- Task: turn the push of a horizontal link into the lift of a mower's cutter housing. Two plates side by side share the work; this is the one next to the chassis rail.
- Datum: the pivot, an M12 bolt.
- A 24 mm tube that takes the link's push is fixed to the plate, 70 mm straight above the pivot.
- An M8 bolt carries a hanger at 144.6 mm out and 10.1 mm up.
- The hanger's bush, 16 mm across, bears on the plate's inner face. The rail is 18 mm from that face.
- Load on this plate: 88 N m in mid-travel, and 950 N at the hanger bolt with the housing lowest.
- Swing: about 104°, a few times an hour.
- 1,200 a year; rain, dust and clippings.

Push and lift act almost at right angles, 70 mm and 145 mm from the pivot. A single plate that fills the corner between them carries the moment without a joint. It is laser-cut from 6 mm S235, which leaves 12 mm to the rail for the hanger bolt's head.

At the pivot the plate reaches from 18 mm below to 87 mm above. Allowing for both holes there, 88 N m gives about 18 MPa, so it is stiff as well as strong.

Round the hanger bolt the eye has a 13 mm radius. With an 8.5 mm hole, the bolt's pressure is 950 / (8 x 6) = 20 MPa. The holes for pivot and tube are 12.4 and 24.2 mm, close enough to line up the two plates for welding.

The model, in CadQuery:

```python
"""Lever."""

import math
import cadquery as cq

CLEAR = {3: 3.4, 4: 4.5, 5: 5.5, 6: 6.6, 8: 9, 10: 11, 12: 13, 16: 17.5, 20: 20.5}  # clearance holes
PLATE = 6
UPRIGHT = 70
LIFT_ARM = 145
LIFT_ANGLE = 4
PIVOT_HOLE = 12.4
PIVOT_SLEEVE = (24, 18.25)
PIVOT_EYE = 18
TOP_EYE = 16
TIP_EYE = 13
HANGER_BOLT = 8
TIP_Y, TIP_Z = LIFT_ARM * math.cos(math.radians(LIFT_ANGLE)), LIFT_ARM * math.sin(math.radians(LIFT_ANGLE))


def polar(centre, radius, angle):
    return centre[0] + radius * math.cos(angle), centre[1] + radius * math.sin(angle)


def tangent_normals(circles):
    """Round circles (u, v, r), listed anticlockwise: the outward angle of the tangent from each to the next."""
    return [math.atan2(d - b, c - a) - math.acos((r - q) / math.hypot(c - a, d - b))
            for (a, b, r), (c, d, q) in zip(circles, circles[1:] + circles[:1])]


def wrap(*circles, on="XY"):
    """The closed outline of a band drawn round the circles."""
    circles = list(circles)
    normals = tangent_normals(circles)
    outline = cq.Workplane(on).moveTo(*polar(circles[0], circles[0][2], normals[-1]))
    for k, circle in enumerate(circles):
        after, come, go = circles[(k + 1) % len(circles)], normals[k - 1], normals[k]
        middle = come + (go - come) % math.tau / 2
        outline = (
            outline
            .threePointArc(polar(circle, circle[2], middle), polar(circle, circle[2], go))
            .lineTo(*polar(after, after[2], go))
        )
    return outline.close()


tip_hole = CLEAR[HANGER_BOLT] - 0.5
thick = PLATE

lever = (
    wrap((0, 0, PIVOT_EYE), (TIP_Y, TIP_Z, TIP_EYE), (TIP_Y - 24, 44, 8), (0, UPRIGHT, TOP_EYE + 1), on="YZ")
    .moveTo(0, 0).circle(PIVOT_HOLE / 2)
    .moveTo(0, UPRIGHT).circle(PIVOT_SLEEVE[0] / 2 + 0.1)
    .moveTo(TIP_Y, TIP_Z).circle(tip_hole / 2)
    .extrude(thick / 2, both=True)
)

result = lever
```
